- Top deck of a six-rotor drone's centre frame. It closes the frame over the arms and carries electronics under a dome.
- Datum: centre, x sideways, y fore-and-aft, mm. Positions repeat in all four quadrants.
- Arm pivots: 4.4 mm bush ends at (30, 52).
- M3 screws: arm clamps (48, 16), (104, 16); arm clips (41.6, 105.3), (35.7, 108.7), (82, 35.4), (82, 28.6); leg spacers (86, 16); board stack (22.5, 22.5); radio bridge (62, 22); dome brackets (90.5, 0), (97, 0).
- One grommet for a 12 mm hole, at (-68, 32) only.
- Motor and battery leads pass the middle, up to 22 mm from the centre.
- A dome seal needs support from radius 103 to 108. Only the arm clamps' screws at (104, 16) break through that band; the seal has an eye round each head, 11 mm across, which needs support too. A metal cooling plate covers radius 44 to 99 and wants outside air beneath it.
- Each open arm pushes up with 129 N at (56, 97).
- Outdoor use; 120 a year.

Everything meets this deck on two flat faces, so it is a flat plate. I rout it from 2 mm phenolic laminate: one clamping gives the outline, the windows and over forty holes, with no tool to pay for at 120 a year.

- Outline: twelve-sided, never closer than 112 mm to the centre, so the seal lies fully on it. An ear at each open arm leaves 7.3 mm of sheet beyond the clip's screw holes, where the 129 N arrives.
- Middle: a 54 mm opening passes the leads and leaves 3 mm of sheet to the board stack's screw holes.
- Windows: four triangles and two trapezoids save mass and let air reach the cooling plate. All lie between radius 44 and 99, so that plate shuts them.
- Holes: 3.4 mm for M3, 4.5 mm for the bush ends.
- Corners have a 4 mm radius, which a router cuts without a change of tool.

The model, in FreeCAD:

```python
"""Upper plate. The cooling plate shuts its windows."""

import math
import FreeCAD as App
import Part
from FreeCAD import Vector

BOTH = (1, -1)
M3_FREE = 3.4
PLATE_T = 2
LEG_X = 104
TAIL_SCREW = 18
ARM_STEP = 60
PIVOT_R, CLIP_R = 60, 112
STOW_R = CLIP_R - PIVOT_R
PLATE_X, PLATE_Y, EAR_R = 114, 112, 121
CLAMP_X = (48, LEG_X)
CLAMP_BOLT = 16
CLIP_BOLTS = (16.6, 23.4)
SPIGOT_HOLE = 4.5
UPPER_OPENING = 54
GROMMET_HOLE = 12
LOOM_AT = (-68, 32)
BRACKET_SCREWS = (90.5, 97)
STACK = 22.5
BRIDGE_POST = (62, 22)


def turned(angle, along, aside=0):
    """A point on the line at that angle from +x, moved to the left of it."""
    c, s = math.cos(math.radians(angle)), math.sin(math.radians(angle))
    return along * c - aside * s, along * s + aside * c


def four(x, y):
    return [(sx * x, sy * y) for sx in BOTH for sy in BOTH]


def mirrored(half):
    """An outline from its right half."""
    return [*half, *[(-x, y) for x, y in reversed(half)]]


def rounded(points, radius):
    corners = [Vector(x, y, 0) for x, y in points]
    arcs = []
    for i, corner in enumerate(corners):
        back = (corners[i - 1] - corner).normalize()
        ahead = (corners[(i + 1) % len(corners)] - corner).normalize()
        half = back.getAngle(ahead) / 2
        reach = radius / math.tan(half)
        middle = (back + ahead).normalize() * (radius / math.sin(half) - radius)
        arcs.append((corner + back * reach, corner + middle, corner + ahead * reach))
    edges = []
    for i, (start, middle, end) in enumerate(arcs):
        edges.append(Part.Arc(start, middle, end).toShape())
        edges.append(Part.LineSegment(end, arcs[(i + 1) % len(arcs)][0]).toShape())
    return Part.Face(Part.Wire(edges))


def routed(outline, thickness, holes, windows=()):
    """A laminate plate on z = 0. holes: diameter, and its places."""
    up = Vector(0, 0, thickness)
    cutters = [window.extrude(up) for window in windows]
    for diameter, places in holes.items():
        for x, y in places:
            cutters.append(Part.makeCylinder(diameter / 2, thickness + 2, Vector(x, y, -1)))
    return outline.extrude(up).cut(cutters)


STACK_POSTS = four(STACK, STACK)
PIVOTS = four(*turned(ARM_STEP, PIVOT_R))
CLAMP_BOLTS = [four(x, CLAMP_BOLT) for x in CLAMP_X]
CLIP_SPACERS = [p for t in CLIP_BOLTS for p in four(*turned(ARM_STEP, CLIP_R, t)) + four(PIVOTS[0][0] + STOW_R, PIVOTS[0][1] - t)]
TAIL_SPACERS = four(LEG_X - TAIL_SCREW, CLAMP_BOLT)
BRACKET_HOLES = [(s * x, 0) for s in BOTH for x in BRACKET_SCREWS]


def centre_plate(opening, holes, windows):
    """Twelve-sided, with an ear over each open arm's clip."""
    quarter = [(PLATE_X, 26), (98, 62), turned(ARM_STEP, EAR_R, -20), turned(ARM_STEP, EAR_R, 31), (22, PLATE_Y)]
    outline = rounded(mirrored([(x, -y) for x, y in reversed(quarter)] + quarter), 4)
    nose = [rounded([(x, s * y) for x, y in mirrored([(8, 46), (24, 81)])], 4) for s in BOTH]
    screws = CLAMP_BOLTS[0] + CLAMP_BOLTS[1] + CLIP_SPACERS + TAIL_SPACERS + STACK_POSTS + holes
    return routed(outline, PLATE_T, {M3_FREE: screws, SPIGOT_HOLE: PIVOTS, GROMMET_HOLE: [LOOM_AT], opening: [(0, 0)]}, [*nose, *windows])


corners = [rounded([(sx * x, sy * y) for x, y in [(46, 46), (87, 46), (60, 78)]], 4) for sx in BOTH for sy in BOTH]

result = centre_plate(UPPER_OPENING, four(*BRIDGE_POST) + BRACKET_HOLES, corners)
Part.show(result)
```
